When a beginner's 46 g quadcopter drifts slowly into a wall, something must touch before the propeller does, and it has to come off by hand for packing. It fits from below onto a motor cup, 9.1 mm across where it meets the arm's flat underside, which is the datum; toward the arm's root the cup has a duct 5 mm wide, its outer corners rounded to 1 mm, that reaches 5.6 mm from the axis, cup and duct taper downward by 0.6° a side, and 1.6 mm down a shallow groove crosses each flank, its floor 4.3 mm from the axis. The blades sweep a 22.6 mm radius about 15.9 mm above the datum, the ground is 14.7 mm below it, and 1,200,000 guards are needed a year.

Walls come from outboard, so a rim over 113° is enough, and a full hoop would only add mass. It is moulded in PP, which bends and recovers.

The rim's outer radius is 30 mm. It is 2.3 mm wide in the middle, so 5.1 mm remain to the blade tips, and 4.4 mm at the spokes' upper ends. Two spokes, 82° apart, run out low under the propeller and turn up at the blade tips. They are 1.9 mm wide and 2.6 mm deep, stiffest against an inward push.

The collar is a closed ring, 4 mm high, round both cup and duct, so it can neither turn nor cock. Four small pads centre it with 0.04 to 0.07 mm of play a side and leave the ring room to go oval as its two ridges click into the grooves. A hard push can still bend the rim into the blade.

The part in build123d (millimetres):

```python
"""Guard. The z axis is the motor's, with z = 0 on the ground; the datum, the arm's underside, lies at ARM_BOTTOM. +x points away from the arm's root."""

import math
from build123d import *

DRAFT = 1
PLAY = 0.1
FORK_LOW = 14.6
ARM_BOTTOM = FORK_LOW + PLAY
CUP_R = 4.55
DUCT_R = 5.6
DUCT_W = 5
COLLAR_R, COLLAR_WALL, COLLAR_H, BEAD_D, BEAD_R = 5.45, 0.75, 4, 1.5, 5.5
COLLAR_Z = ARM_BOTTOM - 1.6  # where the spokes leave it, and where its catches lie
COLLAR_PADS, PAD_PLAY = (50, 130), 0.03  # centre the collar on the cup and leave it room to go oval
SNAP_Y, SNAP_LAND, SNAP_RAMP = 4.3, 0.3, 30  # a ridge on each side of the collar clicks into a groove of the cup
SPOKE_D, SPOKE_ANGLE, SPOKE_KNEE, KNEE_R = 1.9, 41, (22, 17), 4
SPOKE_DEPTH = 2.6
RIM_R, RIM_W, RIM_T, RIM_Z = 30, 2.3, 1.6, 29.5
RIM_TIP_R, RIM_TIP_W, RIM_SPAN = 28.7, 1.4, 113
UP = (Align.CENTER, Align.CENTER, Align.MIN)


def polar(r, angle):
    return r * math.cos(math.radians(angle)), r * math.sin(math.radians(angle))


def level(z):
    return Plane.XY.offset(z)


def post(at, d, z0, z1, draft=DRAFT):
    """A boss or core pin, d across at z0, which narrows by its draft on the way to z1."""
    r = d / 2 - abs(z1 - z0) * math.tan(math.radians(draft))
    with BuildPart() as solid:
        with Locations((*at, min(z0, z1))):
            if draft:
                Cone(*((d / 2, r) if z1 > z0 else (r, d / 2)), abs(z1 - z0), align=UP)
            else:
                Cylinder(r, abs(z1 - z0), align=UP)
    return solid.part


def snap_ridges(x):
    """The ridges in the guard's collar, and their grooves in the cup, round a pod at x."""
    rise = (COLLAR_R - COLLAR_WALL + 0.1 - SNAP_Y) / math.tan(math.radians(SNAP_RAMP))
    with BuildPart() as ridge:
        with BuildSketch(Plane.YZ.offset(x)):
            with Locations((SNAP_Y, COLLAR_Z)):
                Trapezoid(SNAP_LAND + 2 * rise, COLLAR_R - COLLAR_WALL + 0.1 - SNAP_Y, SNAP_RAMP, rotation=90, align=(Align.CENTER, Align.MAX))
        extrude(amount=2.2, both=True)
    return [ridge.part, ridge.part.mirror(Plane.XZ)]


def spoke_line():
    """A spoke's centre line, as radius and height."""
    return [(COLLAR_R - 0.5, COLLAR_Z), SPOKE_KNEE, (RIM_TIP_R - 0.5, RIM_Z - 0.1)]


def collar_outline(grow):
    """The collar's bore; grown by its wall, its outside."""
    bore = COLLAR_R - COLLAR_WALL
    with BuildSketch() as outline:
        Circle(bore + grow)
        RectangleRounded(DUCT_R + bore - CUP_R + grow, DUCT_W + 2 * (PAD_PLAY + grow), 1 + grow, align=(Align.MAX, Align.CENTER))
    return outline.sketch


with BuildPart() as guard:
    with BuildSketch(level(RIM_Z - RIM_T / 2)):
        with BuildLine():
            outer = ThreePointArc(polar(RIM_TIP_R + RIM_TIP_W / 2, -RIM_SPAN / 2), (RIM_R, 0), polar(RIM_TIP_R + RIM_TIP_W / 2, RIM_SPAN / 2))
            inner = ThreePointArc(polar(RIM_TIP_R - RIM_TIP_W / 2, -RIM_SPAN / 2), (RIM_R - RIM_W, 0), polar(RIM_TIP_R - RIM_TIP_W / 2, RIM_SPAN / 2))
            TangentArc(outer @ 1, inner @ 1, tangent=outer % 1)
            TangentArc(outer @ 0, inner @ 0, tangent=-(outer % 0))
        make_face()
    extrude(amount=RIM_T)
    for s in (1, -1):
        plane = Plane.XZ.rotated((0, 0, s * SPOKE_ANGLE))
        with BuildLine(plane) as path:
            FilletPolyline(*spoke_line(), radius=KNEE_R)
        with BuildSketch(Plane(path.line @ 0, plane.z_dir, path.line % 0)):
            Ellipse(SPOKE_D / 2, SPOKE_DEPTH / 2)
        sweep()
    foot = ARM_BOTTOM - COLLAR_H
    with BuildSketch(level(foot)):  # the collar is closed round cup and duct, which keeps it from cocking and turning
        add(collar_outline(COLLAR_WALL))
        with PolarLocations(BEAD_R, 3):
            Circle(BEAD_D / 2)
    extrude(amount=COLLAR_H)
    with BuildPart(mode=Mode.SUBTRACT):
        with BuildSketch(level(foot)):
            add(collar_outline(0))
            with Locations(*[Rot(0, 0, s * angle) * Pos(CUP_R + PAD_PLAY + 0.5, 0) for angle in COLLAR_PADS for s in (1, -1)]):
                Circle(0.5, mode=Mode.SUBTRACT)
        extrude(amount=COLLAR_H)
        add(snap_ridges(0), mode=Mode.SUBTRACT)
    add(post((0, 0), 2 * (COLLAR_R - COLLAR_WALL) + 0.4, ARM_BOTTOM, ARM_BOTTOM - 0.7, 30), mode=Mode.SUBTRACT)

result = guard.part
```
